At the end of a robot's forearm, this body carries the rotating tool drive and is kept level by a rod. Sizes count from the wrist pivot and the mid-plane. The forearm's hub, 190 wide and 150 in diameter, sits between two 80 mm trunnions, whose 116 mm flanges seat 184 mm out on each side with eight M8 on 98. The tool drive hangs 255 mm ahead: 180 mm body, flange seat 79 mm below the pivot, 12 M8 on 196. Above it turn a 234 mm gear and, 138 mm to the right, a 50 mm pinion, in grease under a lid 5 mm below the pivot, held by seven M6 and two 6 mm pins on 262. The rod's pin, 45 mm in diameter, is held 525 ahead and 255 up, its collar 214 mm to the left and its clamping plate 42 mm further in. A cap closes the left ear with three M4 on 129. To set the drive's zero, a gauge's 8 mm pin enters from the left, 255 ahead and 35 below. The rod pulls up to 10 kN; the load's moment about the pivot reaches 1,650 N m. 1,500 a year.

Every kilogram here is carried at full reach, so I choose aluminium A356 over iron, which is 2.7 times as heavy. Gear case, ears and horn together are far too hollow to mill from solid, and sand casting with a package of six cores makes them in one piece.

The gear case is a tub with an inner radius of 122 mm, 5 mm clear of the gear, and an 18 mm wall. The rod pulls well to the left of the mid-plane and tries to twist the ears. An H of ribs on the floor ties them to the case: a 30 mm cheek at each ear and an 18 mm bridge between.

The horn reaches far out, so it is an open truss 12 mm thick with a strut along its rear edge and another rising from the front of the floor. Seats for drive, trunnions, lid and pin are machined from four sides. I estimate about 75 MPa at the ears' roots, which a load test must confirm.

The part in FreeCAD (millimetres):

```python
"""Wrist housing."""

import math
import FreeCAD as App
import Part
from FreeCAD import Vector

J4_X, FLANGE_Z = 255, -159
HORN = (525, 255)  # the rod's pin, ahead of the pivot and above it
DRAFT = math.tan(math.radians(2))
STOCK = 3  # on cast faces that are machined
LEAD = 0.8  # lead-in chamfer of bores and shaft ends
POINT = 0.3  # a drill's point, in diameters
METRIC = {4: (0.7, 3.3), 6: (1, 5), 8: (1.25, 6.8)}  # pitch and drill
MIDDLE = ((0, 0),)


def left(y, at=(0, 0)):
    return App.Placement(Vector(at[0], y, at[1]), App.Rotation(Vector(1, 0, 0), -90))


def right(y, at=(0, 0)):
    return App.Placement(Vector(at[0], y, at[1]), App.Rotation(Vector(1, 0, 0), 90))


def sides(y, at=(0, 0)):
    return left(y, at), right(-y, at)


def top(z, at=(0, 0)):
    return App.Placement(Vector(*at, z), App.Rotation())


def under(z, at=(0, 0)):
    return App.Placement(Vector(*at, z), App.Rotation(Vector(1, 0, 0), 180))


def behind(on, depth):
    return on * App.Placement(Vector(0, 0, -depth), App.Rotation(Vector(1, 0, 0), 180))


def polar(r, angle):
    return r * math.cos(math.radians(angle)), r * math.sin(math.radians(angle))


def ring(d, count, start=0):
    return tuple(polar(d / 2, start + 360 * k / count) for k in range(count))


def cutter(kind, d, depth, core):
    """What one feature takes away, below and just above z = 0."""
    r, over = d / 2, 9
    if kind == "face":
        outline = [(core / 2, 0), (r, 0), (r, over), (core / 2, over)]
    elif kind in ("seat", "bore"):
        outline = [(0, 0.1), (r + LEAD + 0.1, 0.1), (r, -LEAD), (r, -depth), (0, -depth)]
    elif kind == "tap":
        pitch, drill = METRIC[d]
        pilot, floor = drill / 2, depth + 2 * pitch
        outline = [(0, 1), (r, 1), (r, -depth), (pilot, -depth), (pilot, -floor), (0, -floor - 2 * POINT * pilot)]
    else:  # ream
        floor = depth + 1
        outline = [(0, 1), (r, 1), (r, -floor), (0, -floor - POINT * d)]
    return revolved(outline)


def cutters(kind, on, d, depth=0, spots=MIDDLE, core=0):
    tool = cutter(kind, d, depth, core)
    return [tool.transformed((on * App.Placement(Vector(*spot, 0), App.Rotation())).toMatrix()) for spot in spots]


def both(name, kind, y, at, *sizes, **more):
    """The same feature on the left and on the right."""
    return {f"{side} {name}": cutters(kind, on, *sizes, **more) for side, on in zip(("left", "right"), sides(y, at))}


def rounded(points, radii):
    """A closed outline through points, with a radius at each corner."""
    corners = []
    for before, here, after, r in zip(points[-1:] + points, points, points[1:] + points[:1], radii):
        if not r:
            corners.append([here])
            continue
        a, b = (before - here).normalize(), (after - here).normalize()
        half = a.getAngle(b) / 2
        corners.append([here + a * (r / math.tan(half)), here + (a + b).normalize() * (r / math.sin(half) - r), here + b * (r / math.tan(half))])
    edges = []
    for corner, following in zip(corners, corners[1:] + corners[:1]):
        if len(corner) == 3:
            edges.append(Part.Arc(*corner).toShape())
        edges.append(Part.LineSegment(corner[-1], following[0]).toShape())
    return Part.Wire(edges)


def revolved(outline, rounds=()):
    """An outline (r, z) turned about z; rounds lists (corner's number, radius)."""
    radii = [0] * len(outline)
    for corner, radius in rounds:
        radii[corner] = radius
    half = Part.Face(rounded([Vector(r, 0, z) for r, z in outline], radii))
    return half.revolve(Vector(0, 0, 0), Vector(0, 0, 1), 360)


def boss(at, d, y0, y1, parting, edge=(4, 4)):
    """A cast barrel across the link, drafted both ways from the parting, with rounded ends."""
    levels = [y0, parting, y1] if y0 + edge[0] < parting < y1 - edge[1] else [y0, y1]
    widest = min(levels, key=lambda y: abs(y - parting))
    outline = [(0, y0), *((d / 2 - DRAFT * abs(y - widest), y) for y in levels), (0, y1)]
    place = left(0, at) * App.Placement(Vector(0, 0, 0), App.Rotation(Vector(0, 0, 1), 100))
    return revolved(outline, [(1, edge[0]), (len(levels), edge[1])]).transformed(place.toMatrix())


def flowing(rows, parting):
    """A loft along z through rows (place, from and to in the side view, y0, y1, corner radius), drafted from the parting."""
    sections = []
    for s, a0, a1, y0, y1, r in rows:
        levels = [y0, parting, y1]
        points = [Vector(a1 - DRAFT * abs(y - parting), y, s) for y in levels]
        points += [Vector(a0 + DRAFT * abs(y - parting), y, s) for y in levels[::-1]]
        turns = []
        for k, (before, here, after) in enumerate(zip(points[-1:] + points, points, points[1:] + points[:1])):
            a, b = (before - here).normalize() * r, (after - here).normalize() * r
            turns.append([here] if k % 3 == 1 else [here + a, here + a * 0.45, here + b * 0.45, here + b])
        edges = []
        for turn, following in zip(turns, turns[1:] + turns[:1]):
            if len(turn) > 1:
                curve = Part.BezierCurve()
                curve.setPoles(turn)
                edges.append(curve.toShape())
            edges.append(Part.LineSegment(turn[-1], following[0]).toShape())
        sections.append(Part.Wire(edges))
    return Part.makeLoft(sections, True, True)


def slab(outline, y0, y1, corner, edge=0):
    """A side-view outline (x, z) with round corners, from y0 to y1."""
    face = Part.Face(rounded([Vector(x, y0, z) for x, z in outline], [corner] * len(outline)))
    body = face.extrude(Vector(0, y1 - y0, 0))
    if edge:
        body = body.makeFillet(edge, [e for e in body.Edges if e.BoundBox.YLength < 0.1])
    return body


J4_REDUCER = dict(body=180, flange=(212, 11, 62), case_screws=(8, ring(196, 12, 15)))
J4_PINION, J4_WHEEL = dict(module=2, teeth=23), dict(module=2, teeth=115)
J4_AT = (J4_X, 0)
J4_MOTOR_AT = (J4_X, -J4_WHEEL["module"] * (J4_PINION["teeth"] + J4_WHEEL["teeth"]) / 2)
WRIST_BEARING = dict(seal=(80, 100, 10))
WRIST_GAP = 101
WRIST_FLANGE = 184
WRIST_EAR = 208
HORN_WIDTH = 42
WRIST_HORN_Y = 214
PIN_SHANK = 45
WRIST_SCREWS = ring(98, 8, 22.5)
WRIST_CAP_SCREWS = ring(129, 3, 90)
J4_ZERO_PIN = 8


def horn_cuts(name, on, d):
    """Both faces and the bore for a levelling rod's pin."""
    return {
        f"{name} collar face": cutters("face", on, d),
        f"{name} pin seat": cutters("seat", on, PIN_SHANK, HORN_WIDTH + STOCK + 1),
        f"{name} plate face": cutters("face", behind(on, HORN_WIDTH), 84),
    }


TOOL_FLANGE_T = 18
J4_CARRIER = FLANGE_Z + TOOL_FLANGE_T
WRIST_SOLE = J4_CARRIER + J4_REDUCER["flange"][2]
WRIST_FLOOR = -50
WRIST_RIM = -5
GEAR_CASE, PINION_CASE = (122, 140), (34, 56)  # inner and outer radius
WRIST_PLAN = [(84, -204), (200, -185), (335, -120), (398, -30), (388, 204), (84, 204)]
TRUSS = [(20, -70), (380, -70), (560, 230), (500, 280), (410, 228), (120, 52), (20, 52)]
TRUSS_Y = (174, 186)
TRUSS_WINDOWS = ([(165, 30), (298, 30), (312, 135)], [(352, 30), (408, 30), (492, 180), (440, 210), (350, 155)])
REAR_STRUT = [(40, 44), (124, 46), (420, 222), (500, 226), (520, 282), (507, 298), (116, 66), (40, 64)]  # it flares into the horn's boss
FRONT_STRUT = [(-70, 366, 390, 62, 203, 6), (240, 552, 576, 164, 210, 6)]
YOKE_T, YOKE_Y, YOKE_X, YOKE_Z = 30, WRIST_GAP + 2, (20, 225), (-70, WRIST_RIM - 3)
BRIDGE_T, BRIDGE_X = 18, 82
LID_SCREWS = tuple(polar(131, a) for a in (-30, 10, 50, 90, 130, 170, 210))
LID_DOWEL, LID_DOWELS, LID_DOWEL_SEAT = (6, 20), (polar(131, 30), polar(131, 190)), 10  # a round dowel and a diamond pin
WRIST_CUTS = {
    "reducer face": cutters("face", under(WRIST_SOLE, J4_AT), 232, core=150),
    "reducer seat": cutters("seat", under(WRIST_SOLE, J4_AT), J4_REDUCER["body"], WRIST_FLOOR - WRIST_SOLE + 2),
    "reducer screws": cutters("tap", under(WRIST_SOLE, J4_AT), 8, 21, J4_REDUCER["case_screws"][1]),
    "rim": cutters("face", top(WRIST_RIM, J4_AT), 2 * GEAR_CASE[1] + 4, core=220),
    "pinion rim": cutters("face", top(WRIST_RIM, J4_MOTOR_AT), 2 * PINION_CASE[1] + 30),
    "lid screws": cutters("tap", top(WRIST_RIM, J4_AT), 6, 14, LID_SCREWS),
    "lid dowels": cutters("ream", top(WRIST_RIM, J4_AT), LID_DOWEL[0], LID_DOWEL_SEAT, LID_DOWELS),
    **both("ear face", "face", WRIST_EAR, (0, 0), 152, core=50),
    **both("flange recess", "bore", WRIST_EAR, (0, 0), 118, WRIST_EAR - WRIST_FLANGE),
    **both("trunnion seat", "seat", WRIST_FLANGE, (0, 0), WRIST_BEARING["seal"][0], WRIST_FLANGE - WRIST_GAP + 2),
    **both("trunnion screws", "tap", WRIST_FLANGE, (0, 0), 8, 20, WRIST_SCREWS),
    "cap screws": cutters("tap", left(WRIST_EAR), 4, 10, WRIST_CAP_SCREWS),
    **horn_cuts("horn", left(WRIST_HORN_Y, HORN), 124),
    "zero hole": cutters("ream", left(TRUSS_Y[1], (J4_X, -35)), J4_ZERO_PIN, TRUSS_Y[1] - TRUSS_Y[0] + 1),
}


def yoke_section(z, inset):
    """The outline of both ribs and the bridge between them, drawn in by the inset."""
    x0, x1 = YOKE_X[0] + inset, YOKE_X[1] - inset
    y0, y1 = YOKE_Y + inset, YOKE_Y + YOKE_T - inset
    b0, b1 = BRIDGE_X + inset, BRIDGE_X + BRIDGE_T - inset
    outer, inner = 10 - inset, 10 + inset
    corners = [(x0, y0, outer), (b0, y0, inner), (b0, -y0, inner), (x0, -y0, outer), (x0, -y1, outer), (x1, -y1, outer),
               (x1, -y0, outer), (b1, -y0, inner), (b1, y0, inner), (x1, y0, outer), (x1, y1, outer), (x0, y1, outer)]
    return rounded([Vector(x, y, z) for x, y, r in corners], [r for x, y, r in corners])


def wrist_casting():
    plan = rounded([Vector(x, y, WRIST_SOLE + 2) for x, y in WRIST_PLAN], [24] * len(WRIST_PLAN))
    casting = Part.Face(plan).extrude(Vector(0, 0, 16))
    casting = casting.makeFillet(4, [e for e in casting.Edges if e.BoundBox.ZLength < 0.1])

    truss = slab(TRUSS, *TRUSS_Y, 10)
    truss = truss.cut([slab(opening, TRUSS_Y[0] - 1, TRUSS_Y[1] + 1, 10) for opening in TRUSS_WINDOWS])
    casting = casting.fuse(truss).removeSplitter()
    casting = casting.fuse(slab(REAR_STRUT, 152, 205, 6, 4)).removeSplitter()

    opening = rounded([Vector(350, y, z) for y, z in ((98, -35), (158, -35), (158, 60), (128, 60))], [10] * 4)
    strut = flowing(FRONT_STRUT, 175).cut(Part.Face(opening).extrude(Vector(150, 0, 0)))
    casting = casting.fuse(strut).removeSplitter()

    web = slab([(20, -70), (215, -70), (215, -22), (110, -10), (20, 52)], -172, -152, 10, 4)  # web of the right ear
    casting = casting.fuse(web).removeSplitter()
    casting = casting.fuse([boss((0, 0), 150, WRIST_GAP, WRIST_EAR + STOCK, 175), boss((0, 0), 150, -WRIST_EAR - STOCK, -WRIST_GAP, -175)]).removeSplitter()
    casting = casting.cut(boss(HORN, 88, 120, WRIST_HORN_Y - HORN_WIDTH, 0))  # room for the pin's plate
    casting = casting.fuse(boss(HORN, 116, WRIST_HORN_Y - HORN_WIDTH - STOCK, WRIST_HORN_Y + STOCK, 185)).removeSplitter()
    casting = casting.fuse([slab([(0, -73), (110, -76), (110, -58), (0, -58)], y0, y1, 4, 3) for y0, y1 in ((106, 201), (-201, -106))]).removeSplitter()

    inset = (YOKE_Z[1] - YOKE_Z[0]) * math.tan(math.radians(1.5))
    yoke = Part.makeLoft([yoke_section(YOKE_Z[0], 0), yoke_section(YOKE_Z[1], inset)], True, True)
    yoke = yoke.makeFillet(4, [e for e in yoke.Edges if e.BoundBox.ZMin > YOKE_Z[1] - 0.1])
    casting = casting.fuse(yoke).removeSplitter()

    for x in (215, 285):  # gussets
        outline = [(130, -65), (201, -65), (201, -56), (184, 22), (177, 22), (177, -14), (130, -14)]
        gusset = Part.Face(Part.makePolygon([Vector(x, y, z) for y, z in outline + outline[:1]]))
        casting = casting.fuse(gusset.extrude(Vector(12, 0, 0))).removeSplitter()

    casting = casting.fuse(Part.makeCylinder(112, 10, Vector(*J4_AT, WRIST_SOLE - STOCK))).removeSplitter()
    z0, z1 = WRIST_SOLE + 8, WRIST_RIM + STOCK
    gear_case = Part.makeCylinder(GEAR_CASE[1], z1 - z0, Vector(*J4_AT, z0))
    pinion_case = Part.makeCylinder(PINION_CASE[1], z1 - z0, Vector(*J4_MOTOR_AT, z0))
    casting = casting.fuse(gear_case.fuse(pinion_case)).removeSplitter()

    z0, z1 = WRIST_FLOOR, 10
    gear_room = Part.makeCylinder(GEAR_CASE[0], z1 - z0, Vector(*J4_AT, z0))
    pinion_room = Part.makeCylinder(PINION_CASE[0], z1 - z0, Vector(*J4_MOTOR_AT, z0))
    casting = casting.cut(gear_room.fuse(pinion_room))
    casting = casting.cut(Part.makeCylinder(24, 12, Vector(*J4_MOTOR_AT, WRIST_FLOOR - 10)))
    casting = casting.cut(Part.makeCylinder(86, 80, Vector(*J4_AT, WRIST_FLOOR - 40)))
    casting = casting.cut(Part.makeCylinder(35, 2 * WRIST_EAR + 20, Vector(0, -WRIST_EAR - 10, 0), Vector(0, 1, 0)))
    return casting.removeSplitter()


housing = wrist_casting().cut([tool for tools in WRIST_CUTS.values() for tool in tools])

result = housing.removeSplitter()
Part.show(result)
```
